Each wheel of our breaker truck runs on its own stub axle, held at one end only. With four wheels a truck we need 1,600 axles a year.

Measure from the wheel's middle plane. The wheel is 32 mm wide and holds two 6004 ball bearings (20 mm bore, 12 mm wide), flush with its two faces. On the outer side stands the truck's side rail, an 8 mm steel leg with a 16.5 mm hole. Its inner face is 27 mm from the datum. Outside the rail there is 100 mm to the cubicle's wall.

The wheel must not shift along the axle, and it must come off for service. The truck weighs 400 kg; on an uneven floor two wheels carry it all, 1.96 kN each. It rolls at walking pace, indoors.

The axle is a cantilever, so it should be thickest near the rail and clamp firmly against it.

A 20 mm seat, 32 mm long, carries both bearings. They stand between a 26 mm collar and a circlip in a 19 mm groove, so the wheel comes off once the clip is out. The collar is 11 mm long, which fills the space to the rail and sets the track.

Beyond it a 16 mm end passes the rail and takes an M16 nut. Its 32 mm hold the 8 mm rail, washer and nut with about 6 mm over. If the axle were round all over, only the collar's friction on the rail would keep it from turning with the nut. So the end face at the circlip has a 10 mm hex socket, 8 mm deep, for a key. The drill goes 3 mm deeper, plus its point, to leave room for the broach's chips.

The load bends the axle at the rail with 1.96 kN × 27 mm, or 53 N m. If the clamped collar gave no help, the thread's 13.5 mm core would see about 220 MPa. That is too near the yield of S235, so I use C45.

All of it but the hex socket, which is drilled and broached, is round on one axis and is turned from bar. It is zinc-plated except on the bearing seats, where a coat would spoil the fit.

CAD program (build123d, mm):

```python
"""Wheel axle. Origin: the middle of its wheel."""

import math
from build123d import *

TRACK = 1130
RAIL_OUT = 600
RAIL_T = 8
WHEEL_W = 32
WHEEL_BEARING = (20, 42, 12)  # 6004
AXLE_SHOULDER = RAIL_OUT - RAIL_T - TRACK / 2


def outline(*corners):
    """A polygon. A corner is a point, (u, v), or, if it is rounded, (point, radius) or (u, v, radius)."""
    corners = [(c, 0) if isinstance(c, Vector) else c if isinstance(c[0], Vector) else (Vector(*c[:2]), sum(c[2:])) for c in corners]
    turns = []
    for k, (point, radius) in enumerate(corners):
        back, ahead = ((corners[n % len(corners)][0] - point).normalized() for n in (k - 1, k + 1))
        half = math.radians(back.get_angle(ahead)) / 2
        leg, crown = radius / math.tan(half), radius / math.sin(half) - radius
        turns.append([point + back * leg, point + (back + ahead).normalized() * crown, point + ahead * leg] if radius else [point])
    return closed(turns)


def closed(turns):
    """The face inside a chain of corners and three-point arcs that straight lines join."""
    arcs = [Edge.make_three_point_arc(*turn) for turn in turns if len(turn) == 3]
    lines = [Edge.make_line(a[-1], b[0]) for a, b in zip(turns, turns[1:] + turns[:1]) if (a[-1] - b[0]).length > 1e-6]
    with BuildSketch() as sketch:
        make_face(arcs + lines)
    return sketch.sketch


def turn(*profile, mode=Mode.ADD):
    """Revolves corners (radius, z) about z."""
    revolve(Plane.XZ * outline(*profile), Axis.Z, mode=mode)


def shaft(start, *steps, lead=0.5):
    """A stepped shaft along z; a step is (diameter, where it ends). lead is the chamfer of both ends, or one for each."""
    corners = []
    for (d, end), begin in zip(steps, [start] + [s[1] for s in steps]):
        corners += [(d / 2, begin), (d / 2, end)]
    (r0, z0), (r1, z1), (first, last) = corners[0], corners[-1], lead if isinstance(lead, tuple) else (lead, lead)
    turn((0, z0), (r0 - first, z0), (r0, z0 + first), *corners[1:-1], (r1, z1 - last), (r1 - last, z1), (0, z1))


CIRCLIP_GROOVE = (19, 1.3)  # DIN 471, shaft of 20
HEX_SOCKET = (10, 8)  # across flats, deep
SOCKET_DRILL = (10.2, 11)  # across, deep without its point; the broach's chips stay below the hexagon

w, seat = WHEEL_W / 2, WHEEL_BEARING[0]
end = -w - 4.5
with BuildPart() as part:
    shaft(end, (seat, -w - CIRCLIP_GROOVE[1]), (CIRCLIP_GROOVE[0], -w), (seat, w), (26, AXLE_SHOULDER), (16, AXLE_SHOULDER + 32), lead=(1, 1.5))
    # The key in this socket holds the axle while its nut is turned
    hexagon = outline(*[Vector(HEX_SOCKET[0] / math.sqrt(3), 0).rotate(Axis.Z, angle) for angle in range(0, 360, 60)])
    extrude(Pos(0, 0, end) * hexagon, amount=HEX_SOCKET[1], dir=Vector(0, 0, 1), mode=Mode.SUBTRACT)
    r, floor = SOCKET_DRILL[0] / 2, end + SOCKET_DRILL[1]
    turn((0, end), (r, end), (r, floor), (0, floor + 0.6 * r), mode=Mode.SUBTRACT)

result = part.part
```
